A hydraulic cylinder pushes a forklift's mast forward and pulls it back. Its rear eye is held between two fixed lugs, and this pin joins them.

Requirements, measured from the middle of the eye:
- Lugs: rolled plate 12 mm thick, welded in place, centred at ±25 mm, bored 20 mm.
- Eye: 37 mm wide, bored 20 mm, without a bush or grease.
- Force: 13.7 kN pushing, 12.7 kN pulling, reversing at every pick over two shifts. The eye rocks very slightly.
- The pin goes in from one side and must not work out either way. Fitters must be able to draw it with hand tools.
- 200 a year.

Bending governs here. Each lug takes 6.85 kN, and with the load spread over the eye the lever is 25 − 37/4 = 15.75 mm. That is 108 Nm, or 138 MPa in a 19.95 mm shank, against only 22 MPa in shear. 42CrMo4 carries this with a good reserve and can be hardened.

The eye rocks on dry steel, so the shank is induction hardened to about 54 HRC and ground. It is 0.05 mm under 20 mm, which lets it slide in by hand.

A 28 mm head, 4 mm thick, stops it on one side. Beyond the 62 mm grip a groove takes a standard 20 mm circlip, with 2.3 mm of room. Only 0.3 mm would be too little: 12 mm plate may be rolled up to 0.9 mm over. Half of that goes outward on each lug, so the two can measure 62.9 mm over their outer faces and would then cover the groove by 0.6 mm; welding can set them further apart still, and 1.4 mm is left for that. The added end play does no harm. Hardening ends 3 mm short of both ends of the grip, which keeps the groove tough.

The part in CadQuery (millimetres):

```python
"""Cylinder pin."""

import cadquery as cq

RUN = 0.05
LUG_T = 12
PIN_D = 20
LUG_X = 25

CLIPS = {20: (19, 1.2), 30: (28.6, 1.5), 40: (37.5, 1.75)}  # DIN 471: groove diameter, ring thickness
PIN_HEAD = 4


def clevis_pin(d, grip):
    """From the start of its grip; beyond the grip a DIN 471 groove, before it a head."""
    r, (groove, ring) = (d - RUN) / 2, CLIPS[d]
    head = cq.Workplane("XY").circle(d / 2 + 4).extrude(-PIN_HEAD).faces("<Z").edges().chamfer(1)
    shank = cq.Workplane("XY").circle(r).extrude(grip + 4 + ring).faces(">Z").edges().chamfer(1)
    clip_groove = (
        cq.Workplane("XY")
        .workplane(offset=grip + 0.3)
        .circle(d)
        .circle(groove / 2)
        .extrude(ring + 0.1)
    )
    return shank.cut(clip_groove).union(head)


CYLINDER_GRIP = 2 * LUG_X + LUG_T
PLATE_ROOM = 2  # thick plate and welding can set the lugs' outer faces further apart

result = clevis_pin(PIN_D, CYLINDER_GRIP + PLATE_ROOM)
```
